A rail-hung inspection robot runs on four wheels, each on its own short axle held in one leg of a bogie. Distances count outward from the rail's middle.
- The wheel turns on two 6000 bearings (10 × 26 × 8), which fill 11 to 19 and 23 to 31. Their inner rings stand still.
- The leg reaches from 38 to 60 and has a 15 mm bore. An M4 cross thread meets the bore at 49.
- The web's face is 2.25 from the middle.
- Worst load: 650 N upward on the wheel at 21, when the robot hits the track's end.
- A worn wheel must be changeable with the robot on the rail.
- Damp, coal dust.
- 480 a year.

The axle is supported at one end only, so its weakest place is where the 10 mm bearing seat meets the thicker shank. There 650 N × 10 mm on a section modulus of 98 mm³ gives 66 MPa, which 42CrMo4 carries easily.

It is turned from bar. Both seats and both grooves are cut in one chucking, so they run true to each other. The bearing seat is 9.99 mm and lets the rings slide on. The 14.97 mm shank fills the leg and runs on to 31, where its shoulder stops the outer bearing. A circlip groove ending at 11 keeps the inner bearing on.

A 19 mm head, 3 thick, rests against the leg's outside. At 49 a groove 4.4 wide and 13 in diameter takes the tip of an M4 set screw. With screw and circlip out, the axle pulls outward and frees the wheel. Zinc protects it from the damp.

The part in CadQuery (millimetres):

```python
"""Stub axle."""

import cadquery as cq

YOKE_IN = 38
YOKE_OUT = 60
LEG_Y = (YOKE_IN + YOKE_OUT) / 2
LOAD_W = 20
LOAD_Y = 21
AXLE_GROOVE = (13, 4.4)
G6 = -0.01
EDGE = 0.5


def ring(inside, outside, start, end):
    """A ring about Z, from its diameters and its ends."""
    return (
        cq.Workplane("XY", origin=(0, 0, start))
        .circle(outside / 2)
        .circle(inside / 2)
        .extrude(end - start)
    )


def step(d, start, end):
    """A plain length of shaft about Z."""
    return cq.Workplane("XY", origin=(0, 0, start)).circle(d / 2).extrude(end - start)


inner, outer = LOAD_Y - LOAD_W / 2, LOAD_Y + LOAD_W / 2
axle = (
    step(10 + G6, inner - 3, outer).edges("<Z").chamfer(EDGE)
    .union(step(14.97, outer, YOKE_OUT).edges("<Z").chamfer(EDGE))
    .union(step(19, YOKE_OUT, YOKE_OUT + 3).edges("%CIRCLE").chamfer(EDGE))
    .cut(ring(AXLE_GROOVE[0], AXLE_GROOVE[0] + 3, LEG_Y - AXLE_GROOVE[1] / 2, LEG_Y + AXLE_GROOVE[1] / 2))
    .cut(ring(9.6, 11, inner - 1.1, inner))  # DIN 471 groove
)

result = axle
```
